This body links the shin to the hinge of a prosthetic foot and houses the oil lock that holds its angle. From the hinge axis, x forward and z up the shin, it carries two 12 mm bushes with 1 mm flanges beside a 22.8 mm wide nose; a 26 mm piston on a 12 mm through rod, moving 9.2 mm along x -20 above an M30 × 1 cover; an R25 dome centred at x -17, z 37.5, round an M24 × 1 adapter stud; a 6.2 mm valve spool across the foot at x -2, z 43.5; an 8 mm sprung oil-reserve piston; and two 5 × 6 mm press-in valves. It also takes an M4 pin that locks the stud, an M5 ball plunger that holds the spool, a 6 mm press-in plug, an M10 × 1 screw plug that bears the reserve's spring, two M4 port screws on 3 mm balls, and a guard round the spool's button, on an M4 screw and a peg. Tilted back 26°, it must stop on the foot's bosses of 9.5 mm radius, 20.5 mm behind and 2 mm below the hinge, while its rear edge squeezes the foot's soft bumper by 1 mm. It holds 170 N m and 300 bar outdoors, and 1,500 are made yearly.

Everything that holds pressure meets in this piece, so I mill it from solid 7075-T6, where no casting pores can join the oil ways, and hard anodise it. The press seats are reamed after that, because the ribs of the valves and the plug must bite into bare metal: at 300 bar the oil pushes the plug outward with about 850 N. Outside the plug its bore stays bare too, so once the plug is set, epoxy fills that end against the rain. The cover's thread is turned, because it must stop in a relief groove for the cover to seat.

The body is 42 mm wide. A 25 mm fork leaves cheeks of 8.5 mm for the bushes, and their flanges keep 0.1 mm to the nose. Behind the lower chamber the wall is about 6.6 mm; at 300 bar its hoop stress is about 77 MPa.

The oil ways are short. A shallow milled gallery joins the upper chamber to the spool, and a riser ends there in a 0.8 mm orifice, small enough for the spool's seal to bridge. The reserve stands in the front, with one valve above it and the other in a level bore from the side.

An arch of 10 mm radius lands on the rear bosses as the tilt stop.

The button's recess is 12 mm wide, because the brow slopes down close above it. A 13 mm recess would leave a wall of 0.35 mm at the side face, where a knock could bend it onto the button; 12 mm leaves 0.85 mm. I ask the button's designer to turn its neck down from 12 to 11 mm, which keeps 0.5 mm of play all round.

CAD program (CadQuery, mm):

```python
"""Ankle body."""

import math
import cadquery as cq

LEAN_MOST = 26
BOSS_X, BOSS_Z = -20.5, -2  # link pin
CYLINDER_X = -20
BODY_W, FORK_W, FORK_TOP = 42, 25, 13
SHIN_X = -17
DOME_R, DOME_Z, BROW_Z, BROW_SLOPE, DOME_BLEND = 25, 37.5, 51.6, 13, 4.5  # R25 seat of the standard pyramid receiver
BARREL_X = -16
BARREL = [(19.5, 6), (23.8, 22, 45), (23.6, 39, 6), (20.6, 43.5, 3.2), (22.9, 47, 1.5), (22.9, 62)]  # radius, height, blend
FRONT = [(12.3, -12, 3), (12.3, 5.5, 10), (7, 14.5, 16), (8, 41), (3.5, 50.5, 9), (3.5, 62)]  # x, height, blend
CHEEK_BACK = -9.5
CHEEK_FOOT = -12
ARCH_R, ARCH_PLAY = 10, 0.5
SKIRT_LAND = 11  # the flat that meets the bumper
SKIRT = [(-32, 13, 8.5), (-34.6, SKIRT_LAND), (-41, SKIRT_LAND)]
SCALLOP_R, SCALLOP_ANGLE, WAIST = 31, 35, (7.3, 14.5, 23)
NOTCH_W, NOTCH_H, NOTCH_X = 6, 2, 5  # in the fork's upper edge, under the filling port
BORE_D, BORE_TOP, ROD_D = 26, 41.6, 12  # 418 mm2 each side: 210 bar hold 170 N m
COVER_THREAD = 30
COVER_SEAT = 23.6
COVER_RELIEF_D = 30.3
STUD_THREAD, FINE_PITCH, SOCKET_FLOOR, SOCKET_TAP, FLANGE_Z, FLANGE_GAP = 24, 1, 47.5, 49, 58, 1.9
SOCKET_LEAD_Z = 58.7
LOCK_Z, LOCK_TAP, LOCK_DRILL = 49, 11, 12.2
GROOVE_W = 2
GROOVE_DEPTH = 1.2
TOP_SEAL_Z = 43.6
SPOOL_X = -2
SPOOL_Z = 43.5
SPOOL_D, RECESS_D, RECESS_DEPTH = 6.2, 12, 5.5  # the recess takes the button's 11 mm neck and leaves 0.85 mm of wall under the brow
SPOOL_SEALS = (-13.6, -6)  # two rings in the body: between air and reserve, and between reserve and upper chamber
SMALL_GROOVE_W = 1.4
SMALL_GROOVE_DEPTH = 0.75
SPOOL_UNDERCUTS = ((-10, -7.9), (-4.2, 0.3))  # round the spool, for the reserve and for the upper chamber; no seal passes them
THROAT_D, THROAT_Y, THROAT_SLOPE = 7, 11.6, 15  # the spool's seals go in clear of the plunger's hole, and a cone closes them
PORT_Y, PORT_Z, PORT_FACE = 4, 27.5, 7.4
PORT_D = 1
PORT_TAP = 5.6
PORT_DRILL = 6.7
RISER_D, RISER_TOP, ORIFICE_D = 2.4, 38.5, 0.8  # the lock seal bridges an orifice half as wide as itself
GALLERY_X, GALLERY_Y, GALLERY_D, GALLERY_H = -9.7, -1.5, 10, 1.3  # from the upper chamber to the spool, above the piston's ring
DETENT_Y, DETENT_ACCESS_D, DETENT_ACCESS_X = 17, 5.2, -17.5
DETENT_NOTCH = (-21, 19.5)  # x, y of a second plunge, which takes the feather edge off that hole's mouth
GUARD_ANGLE, GUARD_SCREW_R, GUARD_PEG_R = 243, 17.7, 10
GUARD_TAP, GUARD_DRILL, GUARD_PEG_D, GUARD_PEG_L = 7.2, 8.6, 2.4, 2
LEAD_IN, SEAL_LEAD, EDGE_BREAK, BUSH_LEAD = 0.4, 0.7, 0.6, 0.6
M4 = 4
M4_CORE = 3.3
M5 = 5
RESERVE_X, RESERVE_Y, RESERVE_D, RESERVE_TOP = 0.7, -6, 8, 32.4
RESERVE_THREAD, RESERVE_TAP, RESERVE_DRILL = 10, 6.5, 8
CHECK_AT = (1.6, -5)
CHECK_D = 5
CHECK_L = 6
CHECK_DRILL = (4.8, 6.5)
FEED_AT, FEED_D, RETURN_AT, RETURN_D, FEED_TOP = (0.5, -3.6), 1, (0.1, -9), 1.3, 41.2  # from the check valve, and from the reserve, up to the spool's undercuts
LOWER_VALVE_Y, LOWER_VALVE_Z, LOWER_WAY_D, LOWER_SEAT_L = -0.5, 33.5, 5.2, 3.2
OUTLET_Z = 31.8  # from that valve into the reserve, above the highest place of the reserve's ring
EXPANDER_Y = 10
EXPANDER_D = 6
REAM_STOCK, REAM_SHORT = 0.2, 0.5  # each seat's drill is smaller and goes deeper than its reamer, which leaves a shoulder
FLANGE_D = 24.6
RELIEF_W = 1.6
BUSH_D = 12


def tan(degrees):
    return math.tan(math.radians(degrees))


def boss_in_ankle(lean):
    """The link pin as the ankle sees it."""
    c, s = math.cos(math.radians(lean)), math.sin(math.radians(lean))
    return BOSS_X * c + BOSS_Z * s, BOSS_Z * c - BOSS_X * s


def guard_spot(radius):
    return SPOOL_X + radius * math.cos(math.radians(GUARD_ANGLE)), -BODY_W / 2, SPOOL_Z + radius * math.sin(math.radians(GUARD_ANGLE))


def outline(corners):
    """A sketch through corners (u, v) or (u, v, radius)."""
    sketch = cq.Sketch().face(cq.Wire.makePolygon([cq.Vector(*c[:2]) for c in corners], close=True))
    for u, v, radius in (c for c in corners if len(c) == 3):
        sketch.reset().vertices(cq.selectors.NearestToPointSelector((u, v, 0))).fillet(radius)
    return sketch.reset()


def turned(corners, origin=(0, 0, 0), plane="XZ"):
    """A solid turned about the plane's upright axis, from corners (radius, height)."""
    return cq.Workplane(plane, origin=origin).polyline(corners).close().revolve(360, (0, 0, 0), (0, 1, 0))


def drilled(mouth, outward, *steps, point=118):
    """A stepped hole against the outward direction: (diameter, depth) from the mouth inward, ending in the drill's point."""
    tops = [0, *(depth for _, depth in steps)]
    wall = [spot for (d, depth), top in zip(steps, tops) for spot in ((d / 2, -top), (d / 2, -depth))]
    hole = turned([(0, 0), *wall, (0, wall[-1][1] - wall[-1][0] * tan(90 - point / 2))])
    return cq.Workplane(obj=hole.val().moved(cq.Location(cq.Plane(mouth, normal=outward))))


def groove(outer, root, middle, width):
    """The corners of a groove in a turned outline that runs toward +z."""
    return [(outer, middle - width / 2), (root, middle - width / 2), (root, middle + width / 2), (outer, middle + width / 2)]


def arch_centre():
    """The arch over the foot's bosses lands on them at the full tilt."""
    x, z = boss_in_ankle(LEAN_MOST)
    middle = CHEEK_BACK - ARCH_R
    return middle, z - math.sqrt(ARCH_PLAY**2 - (x - middle) ** 2)


def body_side():
    arch_x, arch_z = arch_centre()
    back, top = SKIRT[-1][0], FRONT[-1][1]
    under = [(back, top), *SKIRT[::-1], (arch_x - 0.7 * ARCH_R, SKIRT[0][1]), (CHEEK_BACK, arch_z), (CHEEK_BACK, CHEEK_FOOT, -CHEEK_BACK)]
    return outline(under + FRONT).push([(arch_x, arch_z)]).circle(ARCH_R, mode="s").reset()


def dome_side():
    """Half of the dome and of the shallow cone round it, about the shin's axis."""
    foot = (math.sqrt(DOME_R**2 - (BROW_Z - DOME_Z) ** 2), BROW_Z)
    reach = BODY_W
    halfway = math.asin(foot[0] / DOME_R) / 2
    side = (
        cq.Workplane("XY")
        .moveTo(0, DOME_Z + DOME_R)
        .threePointArc((DOME_R * math.sin(halfway), DOME_Z + DOME_R * math.cos(halfway)), foot)
        .lineTo(reach, BROW_Z - (reach - foot[0]) * tan(BROW_SLOPE))
        .lineTo(reach, 2 * CHEEK_FOOT)
        .lineTo(0, 2 * CHEEK_FOOT)
        .close()
    )
    return cq.Sketch().face(side.val()).reset().vertices(cq.selectors.NearestToPointSelector((*foot, 0))).fillet(DOME_BLEND).reset()


def barrel_side():
    """What is cut away behind the barrel, about its axis."""
    return outline([(BARREL[0][0], 0), *BARREL, (BODY_W, BARREL[-1][1]), (BODY_W, 0)])


def scallop_axis(side):
    x, y, z = WAIST
    c, s = math.cos(math.radians(SCALLOP_ANGLE)), math.sin(math.radians(SCALLOP_ANGLE))
    return cq.Plane((x + SCALLOP_R * s, side * (y + SCALLOP_R * c), z), (0, 0, 1), (c, -side * s, 0))


def slope_edge(side):
    (x0, z0, *_), (x1, z1, *_) = FRONT[3:5]
    return cq.Plane(((x0 + x1) / 2, side * BODY_W / 2, (z0 + z1) / 2), (0, 1, 0), (x1 - x0, 0, z1 - z0))


def valve_bore():
    """From the button's recess to the medial side: two ring grooves, two undercuts, the seals' plain run, cone and throat."""
    bore, throat, half = SPOOL_D / 2, THROAT_D / 2, BODY_W / 2
    rooms = sorted([(y, SMALL_GROOVE_W) for y in SPOOL_SEALS] + [((y0 + y1) / 2, y1 - y0) for y0, y1 in SPOOL_UNDERCUTS])
    return [(0, -half), (RECESS_D / 2, -half), (RECESS_D / 2, RECESS_DEPTH - half), (bore, RECESS_DEPTH - half),
            *(corner for y, width in rooms for corner in groove(bore, bore + SMALL_GROOVE_DEPTH, y, width)),
            (bore, THROAT_Y), (throat, THROAT_Y + (throat - bore) / tan(THROAT_SLOPE)), (throat, half - LEAD_IN), (throat + LEAD_IN, half), (0, half)]


half, back = BODY_W / 2, SKIRT[-1][0]
dome = cq.Workplane("XZ", origin=(SHIN_X, 0, 0)).placeSketch(dome_side()).revolve(360, (0, 0, 0), (0, 1, 0))
behind = cq.Workplane("YZ", origin=(BARREL_X, 0, 0)).placeSketch(barrel_side()).revolve(180, (0, 0, 0), (0, 1, 0))

# cover thread, cylinder, rod bore with its seal groove
mouth, bore, rod = COVER_THREAD / 2, BORE_D / 2, ROD_D / 2
inside = turned([(0, 0), (mouth, 0), *groove(mouth, COVER_RELIEF_D / 2, COVER_SEAT - RELIEF_W / 2, RELIEF_W)[:3], (bore + LEAD_IN, COVER_SEAT),
                 (bore, COVER_SEAT + SEAL_LEAD), (bore, BORE_TOP), (rod + LEAD_IN, BORE_TOP), (rod, BORE_TOP + LEAD_IN),
                 *groove(rod, rod + GROOVE_DEPTH, TOP_SEAL_Z, GROOVE_W), (rod, SOCKET_FLOOR), (0, SOCKET_FLOOR)], (CYLINDER_X, 0, 0))

# plug thread and bore
tapped, core, bore, top = RESERVE_THREAD / 2, (RESERVE_THREAD - FINE_PITCH) / 2, RESERVE_D / 2, RESERVE_TOP - FORK_TOP
reserve = turned([(0, 0), (tapped, 0), (tapped, RESERVE_TAP), (core, RESERVE_TAP), (core, RESERVE_DRILL), (bore + LEAD_IN, RESERVE_DRILL), (bore, RESERVE_DRILL + SEAL_LEAD),
                  (bore, top), (0, top)], (RESERVE_X, RESERVE_Y, FORK_TOP))
valve = turned(valve_bore(), (SPOOL_X, 0, SPOOL_Z), "XY")

body = cq.Workplane("XZ").placeSketch(body_side()).extrude(half, both=True).intersect(dome).cut(behind)
for side in (-1, 1):
    body = body.cut(cq.Workplane(scallop_axis(side)).circle(SCALLOP_R).extrude(BODY_W / 2, both=True))
body = body.cut(cq.Workplane("XY", origin=(0, 0, FORK_TOP)).rect(-2 * CYLINDER_X, FORK_W).extrude(-BODY_W))
body = body.cut(inside)
body = body.cut(
    cq.Workplane("XY", origin=(FRONT[0][0], PORT_Y, FORK_TOP))
    .slot2D(2 * (FRONT[0][0] - NOTCH_X) + NOTCH_W, NOTCH_W)
    .extrude(NOTCH_H)
)
body = body.cut(reserve)

# seat of the check valve
body = body.cut(drilled((*CHECK_AT, RESERVE_TOP), (0, 0, -1), (CHECK_D, CHECK_L), CHECK_DRILL, point=180))
for at, d in ((FEED_AT, FEED_D), (RETURN_AT, RETURN_D)):
    body = body.cut(drilled((*at, RESERVE_TOP), (0, 0, -1), (d, FEED_TOP - RESERVE_TOP)))

# seat of the plug, way to the riser, seat of the relief valve
lower = (RESERVE_X, half, LOWER_VALVE_Z)
body = body.cut(drilled(lower, (0, 1, 0), (EXPANDER_D, half - EXPANDER_Y - REAM_SHORT), (EXPANDER_D - REAM_STOCK, half - EXPANDER_Y)))
body = body.cut(drilled(lower, (0, 1, 0), (LOWER_WAY_D, half - LOWER_VALVE_Y - LOWER_SEAT_L)))
body = body.cut(drilled(lower, (0, 1, 0), (CHECK_D, half - LOWER_VALVE_Y), (CHECK_D - REAM_STOCK, half - LOWER_VALVE_Y + REAM_SHORT), point=180))

# its outlet
body = body.cut(cq.Workplane("XZ", origin=(RESERVE_X, LOWER_VALVE_Y, OUTLET_Z)).circle(FEED_D / 2).extrude(LOWER_VALVE_Y - RESERVE_Y))

# the pyramid's socket
top = DOME_Z + DOME_R
body = body.cut(drilled((SHIN_X, 0, top), (0, 0, 1), (FLANGE_D + 0.1, top - FLANGE_Z + FLANGE_GAP), (STUD_THREAD, top - SOCKET_TAP),
                        (STUD_THREAD - FINE_PITCH, top - SOCKET_FLOOR), point=180))

# lead-in for its ring
body = body.cut(cq.Workplane(obj=cq.Solid.makeCone(FLANGE_D / 2, FLANGE_D / 2 + 2 * tan(30), 2, cq.Vector(SHIN_X, 0, SOCKET_LEAD_Z))))

# lock pin of the pyramid
body = body.cut(drilled((SHIN_X, half, LOCK_Z), (0, 1, 0), (M4, LOCK_TAP), (M4_CORE, LOCK_DRILL)))

# the broken edges of the sloping face
for side in (-1, 1):
    body = body.cut(cq.Workplane(slope_edge(side)).polygon(4, 2 * EDGE_BREAK).extrude(BODY_W / 4, both=True))

# seats of the bushes
for side in (-1, 1):
    seat = cq.Workplane(cq.Plane((0, side * FORK_W / 2, 0), (1, 0, 0), (0, -side, 0)))
    body = body.copyWorkplane(seat).cskHole(BUSH_D, BUSH_D + 2 * BUSH_LEAD, 90, depth=half)

body = body.cut(drilled(guard_spot(GUARD_SCREW_R), (0, -1, 0), (M4, GUARD_TAP), (M4_CORE, GUARD_DRILL)))
body = body.cut(drilled(guard_spot(GUARD_PEG_R), (0, -1, 0), (GUARD_PEG_D, GUARD_PEG_L + 0.5)))
body = body.cut(valve)

# filling port to the lower chamber, with its ball's seat
port = (PORT_FACE + 1, PORT_Y, PORT_Z)
body = body.cut(drilled(port, (1, 0, 0), (M4, PORT_TAP + 1), (M4_CORE, PORT_DRILL + 1)))
body = body.cut(cq.Workplane("YZ", origin=port).circle(PORT_D / 2).extrude(CYLINDER_X))

# riser to the spool, with its ball's seat
riser = (SPOOL_X, PORT_Y, FORK_TOP)
body = body.cut(drilled(riser, (0, 0, -1), (M4, PORT_TAP), (M4_CORE, PORT_DRILL)))
body = body.cut(drilled(riser, (0, 0, -1), (RISER_D, RISER_TOP - FORK_TOP)))
body = body.cut(cq.Workplane("XY", origin=riser).circle(ORIFICE_D / 2).extrude(SPOOL_Z - FORK_TOP))

# upper chamber to the spool
body = body.cut(cq.Workplane("XY", origin=(GALLERY_X, GALLERY_Y, BORE_TOP)).circle(GALLERY_D / 2).extrude(-GALLERY_H))

# ball plunger
body = body.cut(drilled((back, DETENT_Y, SPOOL_Z), (-1, 0, 0), (DETENT_ACCESS_D, DETENT_ACCESS_X - back), (M5, SPOOL_X - back), point=180))
body = body.cut(cq.Workplane("YZ", origin=(*DETENT_NOTCH, SPOOL_Z)).circle(DETENT_ACCESS_D / 2).extrude(-half))

result = body
```
